- Seat for a drone motor above a round arm. Datum: the rotor's axis, x along the arm.
- Four clamp posts carry it, with M2.5 screws at (±22.5, ±11). Their nuts lie on top, 3.6 mm high and 5.8 mm over the corners, and the screws' ends stand 6.5 mm above the plate.
- Between the posts at each end a clamp's ring rises 1.5 mm above the plate's underside. There it is 12.1 mm wide, and it reaches from 19.5 to 25.5 mm from the rotor's axis.
- The arm is a 16 mm tube whose top lies 0.5 mm below the plate's underside.
- Motors differ. Their M3 holes lie on crosses of 16 x 19, 19 x 25 or 25 x 25 mm. The screws come from below, with button heads 5.7 mm across and 1.65 mm high. They are driven with the mount off the arm, as the tube bars the key.
- The shaft's end needs an 8 mm hole.
- Thrust is 15 N upward, torque 0.4 N m.
- Light and cheap; 18,000 a year.

A screw head is 1.65 mm high and the arm leaves 0.5 mm, so no head may sit over the top of the tube. The hole crosses are therefore turned 40°. That puts the innermost holes of both lines 6.1 mm to the side of the arm's axis, where the tube curves away.

One line has round holes at 16 and 25 mm. The other has slots that reach from 19 to 25 mm. Together they take all three crosses.

The plate is routed from 1.5 mm phenolic laminate, which is light and needs no tool of its own. It measures 52 x 39 mm: a trimmed disc of 42 mm under the motor, with ears for the four 2.7 mm screw holes and a notch at each end for the clamp's ring. The centre hole is 10 mm. Two 3.2 mm holes, 30 mm apart, take cable ties.

The nuts leave a free circle of 44.3 mm, so a larger motor needs a narrower foot over its lowest 3.6 mm. The screws' ends leave one of 47.6 mm, and a motor larger than that must stay inside it over its lowest 6.5 mm.

The part in build123d (millimetres):

```python
"""Motor plate."""

from build123d import *

M25_CLEAR = 2.7
M3_CLEAR = 3.2
PLATE_T = 1.5
CORNER_R = 1.5
CLAMP_PITCH = 22
MOUNT_PITCH = 45
MOTOR_PLATE_R, MOTOR_PLATE_W, MOTOR_EAR_R = 21, 39, 3.5
MOTOR_NOTCH = [(19, 6.5), (27, 8.5)]
MOTOR_BORE = 10
MOTOR_TURN, MOTOR_SLOT, MOTOR_HOLES = 40, (19, 25), (16, 25)
MOTOR_TIE_PITCH = 30


def both_sides(half):
    """An outline that is symmetric about the first axis."""
    return [*half, *((x, -y) for x, y in reversed(half))]


def sharp_corners(sketch):
    """The vertices of a sketch at which two edges meet at an angle."""
    ends = [(e @ t, e % t) for e in sketch.edges() for t in (0, 1)]
    ways = lambda v: [way for at, way in ends if (at - Vector(v)).length < 1e-4]
    return [v for v in sketch.vertices() if len(ways(v)) == 2 and ways(v)[0].cross(ways(v)[1]).length > 0.01]


with BuildPart() as plate:
    with BuildSketch() as outline:
        Circle(MOTOR_PLATE_R)
        Rectangle(2 * MOUNT_PITCH, MOTOR_PLATE_W, mode=Mode.INTERSECT)
        RectangleRounded(MOUNT_PITCH + 2 * MOTOR_EAR_R, CLAMP_PITCH + 2 * MOTOR_EAR_R, MOTOR_EAR_R)
        with PolarLocations(0, 2):
            Polygon(*both_sides(MOTOR_NOTCH), align=None, mode=Mode.SUBTRACT)
        fillet(sharp_corners(outline), CORNER_R)
        with PolarLocations(sum(MOTOR_SLOT) / 4, 2, MOTOR_TURN):
            SlotCenterToCenter((MOTOR_SLOT[1] - MOTOR_SLOT[0]) / 2, M3_CLEAR, mode=Mode.SUBTRACT)
    extrude(amount=PLATE_T)
    Hole(MOTOR_BORE / 2)
    for spacing in MOTOR_HOLES:
        with PolarLocations(spacing / 2, 2, MOTOR_TURN + 90):
            Hole(M3_CLEAR / 2)
    with GridLocations(0, MOTOR_TIE_PITCH, 1, 2):
        Hole(M3_CLEAR / 2)
    with GridLocations(MOUNT_PITCH, CLAMP_PITCH, 2, 2):
        Hole(M25_CLEAR / 2)

result = plate.part
```
